Each hot-swap drive carrier has a front piece that holds its handle and release button; 240,000 are needed a year. The datum is the slot's centre on the front face of the carrier's steel frame, a 0.8 mm sheet with 2.6 mm holes at x −22.5 and 41, z ±8. The slot is 106 mm wide with 27.7 mm between rows. The handle turns on a 2 mm pin, upright at x 47.5, 13 mm in front of the datum. It opens 35°, when its heel, 7.9 mm behind the pin, must land on a stop at x 44.9. A coil spring of 0.5 mm wire, 1.6 mm in mean radius, sits round the pin and pushes the handle open; its fixed leg runs 8 mm to the left, behind the pin. A hand may pull 30 N at its tip, 73 mm from the pin. The button, 15.4 mm high, lies 18 mm in front at x −41.5 to −26 and slides 2.3 mm left against a 4 mm coil spring. Two lamp lenses, 2.5 mm across, sit in the front face to the left of the button. Cooling air enters through the middle.

Hinge, stop, button guide and spring nest all come out of one mould, so this is an injection moulding in PC-ABS V0, pulled forward, with side cores from above and below for the two pin holes. A 2 mm plate, 104 x 27 mm, lies on the frame. At its left a hollow block 18 mm deep houses the button, whose opening is 2.3 mm longer on the left for the travel.

Two knuckles hold the hinge pin. A full pull on the open handle gives 30 x 73 / 7.9 = 277 N at the stop and, with the sideways part of the pull itself, about 295 N at the pin. Each knuckle, 3.6 x 12.4 mm at its root and 13.4 mm long, with the pin 11 mm from the plate, then sees about 18 MPa, which the plastic bears. The stop is a block 5 mm thick.

Three ribs cradle the button spring. A post between the knuckles backs the fixed leg of the handle's spring. The plate is open over 54.5 x 21 mm for air. Four 2.4 mm pegs pass through the frame and are spread by heat to 4.8 mm heads, which saves four screws per carrier.

The lamps cannot show as drawn: the seats of their lenses are blind, and the 1.2 mm of black plastic behind each lets no light through. A 1.5 mm hole must go through behind each lens, and a place must still be found for a lamp or light guide behind it.

The part in FreeCAD (millimetres):

```python
"""Carrier bezel."""

import FreeCAD as App
import Part
from FreeCAD import Vector
from math import cos, radians, sin, tan

BEZEL_H = 27
CARRIER_FACE = -18
CARRIER_T = 0.8
HINGE, HEEL, HANDLE_OPEN, BUTTON_TRAVEL = (47.5, -13), (2.4, 8), 35, 2.3
BUTTON_X = (-41.5, -26)
BEZEL_PEGS = [(x, z) for x in (-22.5, 41) for z in (-8, 8)]
COIL_R = 1.6
COIL_WIRE = 0.5
COIL_LEG = 8
COVE, ROOT, SHUT_OFF = 0.8, 0.4, 3
SIDES = (-1, 1)


def about(middle, size):
    return middle - size / 2, middle + size / 2


def pad(span, u, v, draft=0):
    """A block over u in x and v in z, from y = span[0] to span[1]; with draft it narrows on the way."""
    start, end = span
    inset = abs(end - start) * tan(radians(draft))
    (u0, u1), (v0, v1) = u, v
    a0, a1, b0, b1 = u0 + inset, u1 - inset, v0 + inset, v1 - inset
    if end > start:
        return Part.makeWedge(u0, start, v0, b0, a0, u1, end, v1, b1, a1)
    return Part.makeWedge(a0, end, b0, v0, u0, a1, start, b1, v1, u1)


def edges_in(shape, *boxes):
    """The edges whose middle lies in any of the boxes."""
    return [e for e in shape.Edges if any(box.isInside(e.CenterOfMass) for box in boxes)]


staked = True

half, (hx, hy), inside = BEZEL_H / 2, HINGE, CARRIER_FACE + 1.8
stop = hx + HEEL[0] * cos(radians(HANDLE_OPEN)) - HEEL[1] * sin(radians(HANDLE_OPEN))  # the open handle's heel lands here

bezel = pad((0, -2), about(0, 104), (-half, half), 1)
bezel = bezel.fuse(pad((0, CARRIER_FACE), (-52, BUTTON_X[1]), (-half, half), 1)).removeSplitter()
corner = App.BoundBox(BUTTON_X[1] - 0.1, -2.1, -1, BUTTON_X[1] + 0.1, -1.9, 1)
bezel = bezel.makeFillet(COVE, edges_in(bezel, corner))

pocket = pad((0, inside), (-50.3, -27.3), about(0, BEZEL_H - 3.2), SHUT_OFF)
pocket = pocket.makeFillet(COVE, [e for e in pocket.Edges if e.CenterOfMass.y < -0.1])
bezel = bezel.cut(pocket)
bezel = bezel.cut(pad((CARRIER_FACE, -11.9), (BUTTON_X[0] - BUTTON_TRAVEL, -25), about(0, 15.8), 1))
bezel = bezel.cut(pad((-2, 0), (-18.5, 36), about(0, 21)))

# seats of the two lamp lenses in the front face, blind, 0.6 deep
for side in SIDES:
    bezel = bezel.cut(
        Part.makeCylinder(2.5 / 2, 0.6, Vector(-48, CARRIER_FACE, side * 5.5), Vector(0, 1, 0))
    )

# the button spring's nest
for z, end in ((-2.9, 0), (0, -4.4), (2.9, 0)):
    at_floor = App.BoundBox(-51, inside - 0.5, z - 0.8, -44.5, inside + 1, z + 0.8)
    at_wall = App.BoundBox(-51, inside - 0.5, z - 0.8, -49, -1, z + 0.8)
    bezel = bezel.fuse(pad((inside - 0.5, end), (-50.6, -45), about(z, 1.4), 0.5)).removeSplitter()
    bezel = bezel.makeFillet(ROOT, edges_in(bezel, at_floor, at_wall))

# knuckles
for side in SIDES:
    bezel = bezel.fuse(pad((-2, hy - 2.4), (hx - 10, hx + 2.4), about(side * 9.3, 3.6), 0.5))
feet = App.BoundBox(hx - 10.5, -2.1, -12, hx + 3.5, -1.9, 12)
bezel = bezel.makeFillet(COVE, edges_in(bezel, feet))
tips = App.BoundBox(hx + 2, hy - 2.5, -12, hx + 3, hy - 2.3, 12)
bezel = bezel.makeFillet(2.2, edges_in(bezel, tips))

# the handle's stop, rounded where it meets the plate and the knuckles
around_stop = App.BoundBox(stop - 5.3, hy + 6.4, -8, stop + 0.3, -1.9, 8)
free_edges = App.BoundBox(stop - 5.3, hy + 6.4, -1, stop + 0.3, hy + 6.6, 1)
bezel = bezel.fuse(pad((-2, hy + 6.5), (stop - 5, stop), about(0, 17), 0.5))
bezel = bezel.makeFillet(
    ROOT,
    [e for e in edges_in(bezel, around_stop) if not free_edges.isInside(e.CenterOfMass)],
)

# post behind the fixed leg of the handle's spring
bezel = bezel.fuse(
    pad((-2, hy + COIL_R + COIL_WIRE / 2), about(hx - COIL_LEG + 1, 2.4), about(0, 6), 0.5)
)

bezel = bezel.cut(Part.makeCylinder(2 / 2, BEZEL_H, Vector(hx, hy, -half)))

# heat stakes
peg_length = CARRIER_T + (0 if staked else 2.8)
for x, z in BEZEL_PEGS:
    bezel = bezel.fuse(Part.makeCylinder(2.4 / 2, peg_length, Vector(x, 0, z), Vector(0, 1, 0)))
    if staked:
        bezel = bezel.fuse(
            Part.makeCylinder(4.8 / 2, 0.7, Vector(x, CARRIER_T, z), Vector(0, 1, 0))
        )

result = bezel
Part.show(result)
```
